Twelve of these sheets, six above the axis and six below, form the middle 3 mm of a mains solenoid's yoke and carry 50 Hz flux from a rear bridge along a leg to a front pole, leaving the axis free for a moving blade. Measured x back from the pole face and y out from the axis, a plunger wing lands at x = 0 from y = 6.45 to 13.5; copper bars are to be swaged in at y = 7.7 to 9.2 and 13.8 to 15.3, x = 0.5 to 1.7, and must not work loose; 2 mm rivets pass at (21, 15.5) and (38, 12) on both sides of the axis, and at (4.5, 11.25) below it only. The coil and its clip fill x = 7 to 35.5 up to y = 13, the coil's nose reaches y = 6 between the poles, and its pegs reach y = 6.35 behind x = 35.5; the yoke may extend to x = 42 and y = 18, and 1,200,000 sheets are needed a year.

Alternating flux asks for thin insulated sheet, so this is 0.5 mm M400-50A strip, blanked in a compound die. One shape serves above and below the axis: it is simply turned over, and the hole in the upper pole stays open.

The bridge is 6 mm deep and stops at y = 6.5, just clear of the pegs. The leg runs from y = 13.25 to 17.75. Its 4.5 mm width leaves 1.2 mm of metal on each side of a 2.1 mm rivet hole, which is tight but keeps the yoke within its height.

At the pole, two slots 1.5 mm wide leave a tooth 4.6 mm high. Each flank of the tooth is undercut by 0.3 mm at the slot's floor, so copper spread into the slot is locked without glue. The slots are 1.7 mm deep, which puts the 1.2 mm bars 0.5 mm below the landing face. That face is ground; the cut edges are blackened. Corners are rounded by 0.25 mm or more for the die.

The part in FreeCAD (millimetres):

```python
"""Half lamination."""

import FreeCAD as App
import Part
from FreeCAD import Vector

SHEET = 0.5  # the laminations: electrical steel strip, bought with insulating varnish on both faces
SHEET_R = 0.25
CORNER_R = 1
YOKE_L, YOKE_H = 41.5, 35.5
POLE_W, POLE_GAP, POLE_PROUD = 7, 12.4, 0.5
WINDOW_END, WINDOW_H = 35.5, 26.5
PASSAGE_H = 13
YOKE_RIVET_D, RIVET_PLAY = 2, 0.1
UPPER_HOLES = [(4.5, 11.25), (21, (YOKE_H + WINDOW_H) / 4), (38, 12)]
TOOTH_Y, TOOTH_H = 11.5, 4.6
SLOT_W, UNDERCUT = 1.5, 0.3  # each flank of the tooth is undercut
RING_T = 1.2
RING_SEAT = POLE_PROUD + RING_T


def yoke_leg(face=0):
    """The upper leg and its pole, from the back of the bridge round to its inside."""
    top, low = TOOTH_Y + TOOTH_H / 2, TOOTH_Y - TOOTH_H / 2
    pole = [(POLE_PROUD, top + SLOT_W), (RING_SEAT, top + SLOT_W), (RING_SEAT, top - UNDERCUT), (face, top),
            (face, low), (RING_SEAT, low + UNDERCUT), (RING_SEAT, low - SLOT_W), (face, low - SLOT_W),
            (face, POLE_GAP / 2), (POLE_W, POLE_GAP / 2), (POLE_W, WINDOW_H / 2), (WINDOW_END, WINDOW_H / 2)]
    return [(YOKE_L, YOKE_H / 2), (POLE_PROUD, YOKE_H / 2), *pole]


def half_yoke(face=0):
    return yoke_leg(face) + [(WINDOW_END, PASSAGE_H / 2), (YOKE_L, PASSAGE_H / 2)]


def upright_edges(shape):
    return [e for e in shape.Edges if abs(e.Vertexes[0].Z - e.Vertexes[-1].Z) > SHEET / 2]


def on_back(edge):
    return abs(edge.CenterOfMass.y - YOKE_H / 2) < 1e-4


corners = half_yoke()
thickness = SHEET
holes = UPPER_HOLES
hole_d = YOKE_RIVET_D + RIVET_PLAY

outline = Part.makePolygon([Vector(x, y, 0) for x, y in corners + corners[:1]])
piece = Part.Face(outline).extrude(Vector(0, 0, thickness))
piece = piece.makeFillet(SHEET_R, [e for e in upright_edges(piece) if not on_back(e)])
piece = piece.makeFillet(CORNER_R, [e for e in upright_edges(piece) if on_back(e)])

for x, y in holes:
    piece = piece.cut(Part.makeCylinder(hole_d / 2, thickness + 2, Vector(x, y, -1)))

result = piece
Part.show(result)
```
